- Intake at the foot of an immersed coolant pump; it also carries the stack above. 8,000 a year.
- Datum z = 0: its underside. The lowest liquid level is z = 46; nothing may hang below z = −4.
- At z = 41 stands a chamber, 112 mm outside, with a 108.8 mm foot reaching 5.5 mm down inside; the foot's lower edge is rounded to 3.5 mm, which clears the screens.
- Three 20 x 4 mm strap hooks pass underneath at 30/150/270° and pull up with 1.8 kN each. Their toes rise to z = 9 at radius 41 to 45 mm, from a 4 mm inside bend. The straps must clear the chamber.
- Below: a 72 x 0.8 mm strainer, three M4 screws at radius 32 mm, 90/210/330°, heads 3.1 mm high.
- Inside, at the same angles: three screens, 60 x 30 x 0.8 mm, curved to 109 mm outside, centred at z = 21.
- 100 L/min of emulsion, 60 °C.
- Our presses have no side actions.

This is a cup that must let liquid in on all sides and still carry 5.4 kN. I draw it from 2 mm 304 sheet, 109 mm inside, so the chamber's foot centres in it. Its 113 mm outside holds the straps 0.5 mm clear of the chamber.

Three 46 x 22 mm windows lie between the straps. Their upper edges are at z = 32, 14 mm below the lowest liquid level. The wall left between them is about 413 mm² in section, so the clamping puts only 13 MPa on it. The press can't pierce sideways, so the windows are milled after drawing.

The floor has a 54 mm inlet, and its middle is raised 2.5 mm. The strainer lies in this recess, and its screw heads end at z = −1.4, above the hooks' undersides.

Three 9 x 21 mm slots take the strap toes, with 0.5 mm of play on each side. The outer corner has a 4 mm radius that fits the bend of the hooks.

The model, in FreeCAD:

```python
"""Suction chamber."""

import math

import FreeCAD as App
import Part
from FreeCAD import Vector

STACK_D = 111
SHEET = 1
STACK_BORE = STACK_D - 2 * SHEET
STRAP_ANGLES = (30, 150, 270)
STRAP_T, SUCTION_T, TOE_R, TOE_H, TOE_SLOT = 4, 2, 41, 13, (9, 21)
SUCTION_H, SUCTION_CORNER = 41, 4
SUCTION_R = STACK_BORE / 2 + SUCTION_T
WINDOW, WINDOW_Z, WINDOW_ANGLES = (46, 22), 21, (90, 210, 330)
INLET_D, INLET_RISE, STRAINER_D, STRAINER_SCREW_R = 54, 2.5, 72, 32
Z = Vector(0, 0, 1)


def sheet_section(thickness, radius, *points):
    """Section of formed sheet; the metal lies to the left of the line."""
    pts = [Vector(x, 0, z) for x, z in points]
    dirs = [(b - a).normalize() for a, b in zip(pts, pts[1:])]
    lefts = [Vector(-d.z, 0, d.x) for d in dirs]

    # points along the line, each with its normal: start, three per bend, end
    line = [(pts[0], lefts[0])]
    for i, r in enumerate(radius):
        d1, d2, n1, n2 = dirs[i], dirs[i + 1], lefts[i], lefts[i + 1]
        setback = r * math.tan(d1.getAngle(d2) / 2)
        start = pts[i + 1] - d1 * setback
        end = pts[i + 1] + d2 * setback
        to_centre = r if n1.dot(d2) > 0 else -r
        n = (n1 + n2).normalize()
        middle = start + n1 * to_centre - n * to_centre
        line += [(start, n1), (middle, n), (end, n2)]
    line.append((pts[-1], lefts[-1]))

    near = [p for p, n in line]
    far = [p + n * thickness for p, n in line]

    # out along the near side, back along the far side
    edges = []
    for side, corner in ((near, far[-1]), (far[::-1], near[0])):
        for i in range(0, len(side) - 2, 3):
            edges.append(Part.makeLine(side[i], side[i + 1]))
            edges.append(Part.Arc(side[i + 1], side[i + 2], side[i + 3]).toShape())
        edges.append(Part.makeLine(side[-2], side[-1]))
        edges.append(Part.makeLine(side[-1], corner))
    return Part.Face(Part.Wire(edges))


def suction_cup():
    recess = STRAINER_D / 2 + 1
    section = sheet_section(SUCTION_T, [2, 4, SUCTION_CORNER], (0, INLET_RISE), (recess, INLET_RISE),
                            (recess + 3, 0), (SUCTION_R, 0), (SUCTION_R, SUCTION_H))
    return section.revolve(Vector(0, 0, 0), Z, 360)


def toe_slots():
    width, length = TOE_SLOT
    slot = Part.makeBox(width, length, TOE_H, Vector(TOE_R + STRAP_T - width / 2, -length / 2, 0))
    upright = [e for e in slot.Edges if e.BoundBox.ZLength > TOE_H / 2]
    slot = slot.makeFillet(0.8, upright)
    return [slot.rotated(Vector(0, 0, 0), Z, a) for a in STRAP_ANGLES]


def windows():
    length, height = WINDOW
    r = height / 2
    y = length / 2 - r
    low, high = WINDOW_Z - r, WINDOW_Z + r
    outline = Part.Wire([
        Part.makeLine(Vector(0, -y, low), Vector(0, y, low)),
        Part.Arc(Vector(0, y, low), Vector(0, y + r, WINDOW_Z), Vector(0, y, high)).toShape(),
        Part.makeLine(Vector(0, y, high), Vector(0, -y, high)),
        Part.Arc(Vector(0, -y, high), Vector(0, -y - r, WINDOW_Z), Vector(0, -y, low)).toShape(),
    ])
    window = Part.Face(outline).extrude(Vector(STACK_D, 0, 0))
    return [window.rotated(Vector(0, 0, 0), Z, a) for a in WINDOW_ANGLES]


inlet = Part.makeCylinder(INLET_D / 2, SUCTION_H)
screw = Part.makeCylinder(4 / 2, SUCTION_H, Vector(STRAINER_SCREW_R, 0, 0))
screws = [screw.rotated(Vector(0, 0, 0), Z, a) for a in WINDOW_ANGLES]

result = suction_cup()
for tool in [inlet] + screws + toe_slots() + windows():
    result = result.cut(tool)

Part.show(result)
```
